- Holds display, keys and two lamps in the curved steel front of a laboratory instrument.
- Steel: 1.5 mm thick, outer radius 800 about a horizontal axis 263.5 below the opening's centre, where the face so leans back 19.2°; opening 96.4 x 176.8, corners 8.2. Behind it 18 mm is free on each side.
- Datum: the opening's centre. Heights are vertical; each item sits square to the curve.
- Display, 32 up: window 85 x 40 x 2, corners 4; board holes at ±46.5 and ±27.5; glass 86 x 38, 7.6 ahead of the board.
- Keys, 35.5 down: silicone mat 65 x 82 x 3 with keys 12 square and 5.2 high, pitch 15.5, four columns, five rows; one key 27.5 wide replaces the lower left two. Board 82 x 90 against the mat, holes at ±36 and ±40.
- Lamps: 3 mm, 71.5 up, 63 apart.
- Keys click at an estimated 3 N. Wiped with 70% ethanol.
- 300 a year.

Flat boards have to sit behind a curved front. The bezel therefore follows the 800 mm radius outside, and behind it carries posts square to the curve at display and keys. Nylon powder printing in PA12 makes curve, posts and 19 key openings in one piece, without a mould that 300 a year would have to pay for.

A 2.5 mm flange is bonded behind the steel, overlapping it by 9.8 mm at the sides. The face stands 0.5 mm proud.

The keymat's seat is flat and 4 mm below the steel's face, so the 5.2 mm keys stand at least 0.7 mm out of the bezel. Openings of 12.8 mm leave 0.4 mm round each key and 2.7 mm ribs between. The key board's posts are 3 mm high, like the mat, so its screws cannot crush the mat.

The window lies on a ledge 3.5 to 5 mm wide. Longer posts keep the display's glass 0.7 mm off the bezel. All posts have 1.8 mm holes for 2.2 mm tapping screws.

The model, in CadQuery:

```python
"""Panel bezel, drawn where it sits in the instrument: x to the front, y to the right as seen from the front, z up.

The origin is on the bench, at the middle of the instrument's rear edge; the opening's centre is at (441.4, -186.5, 432.5).
"""

import math

import cadquery as cq

SHEET = 1.5
HALF = 255
FRONT_C = (-314, 169)
FRONT_R = 800
PANEL_Y, PANEL_Z, PANEL_SIZE = -186.5, 432.5, (96, 176)
DISPLAY_Z, WINDOW, DISPLAY_DEEP, LED_Z, LED_APART = 464.5, (85, 40), 12.5, 504, 63
KEYS_Z, KEY, KEY_PITCH, KEY_DEEP, KEYMAT_T, KEYBOARD = 397, 12, 15.5, 4, 3, (82, 90)
KEYS = [((c - 1.5) * KEY_PITCH, (2 - r) * KEY_PITCH) for r in range(5) for c in range(4) if r < 4 or c > 1]
WIDE_KEY = (-KEY_PITCH, -2 * KEY_PITCH)


def on_front(z, offset=0):
    """The plane that touches the curved front at z, moved out by offset: x to the right, y up, z outward."""
    angle = math.asin((z - FRONT_C[1]) / FRONT_R)
    nx, nz = math.cos(angle), math.sin(angle)
    r = FRONT_R + offset
    origin = (FRONT_C[0] + r * nx, PANEL_Y, FRONT_C[1] + r * nz)
    return cq.Workplane(cq.Plane(origin=origin, xDir=(0, 1, 0), normal=(nx, 0, nz)))


def rounded(width, height, r):
    return cq.Sketch().rect(width, height).vertices().fillet(r)


def front_drum(depth):
    """All that lies more than depth behind the front's face."""
    return (
        cq.Workplane("XZ", origin=(FRONT_C[0], 0, FRONT_C[1]))
        .circle(FRONT_R - depth)
        .extrude(HALF, both=True)
    )


inside, skin, face = front_drum(4), front_drum(SHEET), front_drum(-0.5)

# the flange is bonded behind the steel front
flange = (
    on_front(PANEL_Z, 2)
    .placeSketch(rounded(PANEL_SIZE[0] + 20, PANEL_SIZE[1] + 16, 10))
    .extrude(-16)
    .intersect(skin)
)
panel = on_front(PANEL_Z, 2).placeSketch(rounded(*PANEL_SIZE, 8)).extrude(-16)
bezel = flange.union(panel).intersect(face).cut(inside)

# keymat recess and key openings
keymat = on_front(KEYS_Z, -KEY_DEEP).rect(KEYBOARD[0] + 2, KEYBOARD[1] + 2).extrude(-3)
key_openings = (
    cq.Sketch()
    .push(KEYS)
    .rect(KEY + 0.8, KEY + 0.8)
    .reset()
    .push([WIDE_KEY])
    .rect(KEY + KEY_PITCH + 0.8, KEY + 0.8)
    .reset()
    .vertices()
    .fillet(2.4)
)
keys = on_front(KEYS_Z, 2).placeSketch(key_openings).extrude(-10)
bezel = bezel.cut(keymat).cut(keys)

# display opening and the seat of its window
opening = on_front(DISPLAY_Z, 2).placeSketch(rounded(WINDOW[0] - 7, WINDOW[1] - 10, 2)).extrude(-10)
seat = on_front(DISPLAY_Z, 2).placeSketch(rounded(WINDOW[0] + 0.6, WINDOW[1] + 0.6, 4.3)).extrude(-3.5)
bezel = bezel.cut(opening).cut(seat)

# screw posts for the keyboard and the display
keyboard_bolts = on_front(KEYS_Z, -KEY_DEEP - KEYMAT_T).rarray(KEYBOARD[0] - 10, KEYBOARD[1] - 10, 2, 2)
display_bolts = on_front(DISPLAY_Z, -DISPLAY_DEEP).rarray(93, 55, 2, 2)
bezel = (
    bezel.union(keyboard_bolts.circle(6 / 2).extrude(KEYMAT_T + 0.5))
    .union(display_bolts.circle(6 / 2).extrude(DISPLAY_DEEP - 4))
    .cut(keyboard_bolts.circle(1.8 / 2).extrude(5.7))
    .cut(display_bolts.circle(1.8 / 2).extrude(7))
)

leds = on_front(LED_Z, 2).pushPoints([(-LED_APART / 2, 0), (LED_APART / 2, 0)]).circle(3.2 / 2).extrude(-8)

result = bezel.cut(leds)
```
